When a child lifts this toy by its shell, the wheeled base hangs from a ball bearing. The cap keeps the bearing's inner ring on the base's spigot. Datum: the bearing's top face and axis, in mm.
- Inner ring: 25 to 28.8 across. The outer ring begins at 29.3 and turns with the shell.
- Inside the inner ring, flush with it, lies a slip ring's flange, 24 across, which the cap also holds. Three 2.2 screws pass through both, at radius 9.3 and 90, 210 and 330°; their heads are 1.8 high and 4.2 across.
- A cable plug of 4.5 x 9.8 must pass through the middle in assembly.
- The shell's underside is 4 above the datum and moves.
- Load: up to the toy's weight, 12 N, and more when it is snatched up.
- 20,000 a year.

A flat disc does the whole job. Its radius of 14.2 mm covers 1.7 mm of the inner ring and stays 0.45 mm inside the outer one, so it never rubs.

The plug's diagonal is √(4.5² + 9.8²) = 10.8 mm, hence a 12 mm hole. The screw heads end 7.2 mm from the axis and leave that hole free. Height decides the thickness: 1.5 mm of cap and 1.8 mm of head make 3.3 mm under a moving ceiling at 4 mm.

At 12 N each screw takes 4 N, and the disc overhangs the screws' circle by only 4.9 mm, so ABS will do. It is injection moulded with 2.4 mm holes for the screws. Both faces are alike, so it can't be fitted upside down.

The part in CadQuery (millimetres):

```python
"""Bearing cap."""

import math
import cadquery as cq

SMALL = dict(boss=5, pilot=1.75, pilot_pc=1.9, clear=2.4)  # for 2.2 thread-forming screws; polycarbonate cracks round a tighter pilot
PLUG_HOLE = 12
SLIP_SCREW_R = 9.3
CAP_R, CAP_THICK = 14.2, 1.5


def polar(radius, bearing):
    return radius * math.cos(math.radians(bearing)), radius * math.sin(math.radians(bearing))


SLIP_SCREWS = [polar(SLIP_SCREW_R, bearing) for bearing in (90, 210, 330)]

cap = (
    cq.Workplane("XY")
    .circle(CAP_R)
    .circle(PLUG_HOLE / 2)
    .pushPoints(SLIP_SCREWS)
    .circle(SMALL["clear"] / 2)
    .extrude(CAP_THICK)
)

result = cap
```
